Inside each cylinder of a press brake, a vertical stop screw hangs by its collar on a roller thrust bearing, and a ring has to pass the load from collar to bearing. The collar is 108 mm in diameter and meets the 76 mm shaft below it in a 5 mm fillet that must stay for fatigue. The bearing's upper washer, 75 mm bore and 109 mm outside, has only a small corner and can't sit against that fillet. At 230 bar the piston pulls with 329 kN while oil pushes the screw up with 102 kN. The bore round it all is 110 mm, at most 10 mm of height is free, and 400 rings are needed yearly.

The net load is 329 − 102 = 227 kN. The ring must clear the fillet above and give the bearing washer a flat face below.

I make it 8 mm high, with a 76.2 mm bore and 108 mm outside, the collar's own diameter. That leaves 1 mm all round in the housing. A 5 mm chamfer at the top of the bore clears the R5 fillet and still leaves 3 mm of straight bore to centre the ring on the shaft.

The collar then bears between 86.2 and 108 mm, which is 3,325 mm² and 68 N/mm². The underside bears almost down to the shaft, at about 49 N/mm². Tempered 42CrMo4 takes that repeatedly without denting.

It is turned from hollow bar, which saves drilling out the middle, then parted off and faced to thickness.

CAD program (OpenSCAD, mm):

```openscad
// Thrust ring. Backs the bearing's shaft washer, and clears the collar's fillet.

$fn = 180;

STEM_D = 75;
THRUST_D = 110;
THRUST_RING_T = 8;
COLLAR_ROOT = STEM_D + 1;
COLLAR_FILLET = 5;

// A ring about z, with a chamfer of size lead_in at the top of its bore.
module ring(bore, d, height, lead_in) {
    rotate_extrude()
        polygon([
            [bore / 2, 0],
            [d / 2, 0],
            [d / 2, height],
            [bore / 2 + lead_in, height],
            [bore / 2, height - lead_in]
        ]);
}

ring(COLLAR_ROOT + 0.2, THRUST_D - 2, THRUST_RING_T, COLLAR_FILLET);
```
